- Sits between a steel beam and the flat back of a round vacuum pad plate, 250 mm across, on a glass-lifting head.
- Beam web: 5 mm thick. M4 screw heads stand 2.2 mm proud of it under the pad, the nearest 62 mm from the pad's centre. The pad must not rest on them.
- Two M8 x 16 screws, 22 mm either side of centre, pass from the beam into the pad plate. They need 8 mm of thread there.
- An M10 x 1 hose fitting passes through the centre.
- Load: 1.5 kN of glass weight along the beam, 21 mm in front of the pad plate's back.
- Wet sites. 600 a year.

The pad has to clear screw heads 2.2 mm high, and the M8 x 16 screws must still reach 8 mm into it past a 5 mm web. Three millimetres does both.

I laser-cut a disc from 3 mm S355 and powder coat it. It is 72 mm across, so its edge lies 36 mm from the centre and well short of the nearest screw head at about 58. Inside that limit a wide seat is useful. The glass makes about 31 N m at the pad's back, and with 58 mm from the far screw to the disc's edge that adds only some 530 N to the screw.

Two 9 mm holes take the M8 screws. The centre hole is 13 mm, so the hose fitting passes freely and seals in the pad plate alone.

The part in CadQuery (millimetres):

```python
"""Pad spacer."""

import cadquery as cq

SIDES = (-1, 1)
CLEAR = {3: 3.4, 4: 4.5, 6: 6.6, 8: 9, 10: 11, 12: 13.5}
PAD_SPACER = 3
PAD_SCREW = 22


def make_pad_spacer():
    return (
        cq.Workplane("XY")
        .circle(72 / 2)
        .extrude(PAD_SPACER / 2, both=True)
        .cut(cq.Workplane("XY").circle(13 / 2).extrude(30, both=True))
        .cut(
            cq.Workplane("XY")
            .pushPoints([(0, s * PAD_SCREW) for s in SIDES])
            .circle(CLEAR[8] / 2)
            .extrude(30, both=True)
        )
    )


result = make_pad_spacer()
```
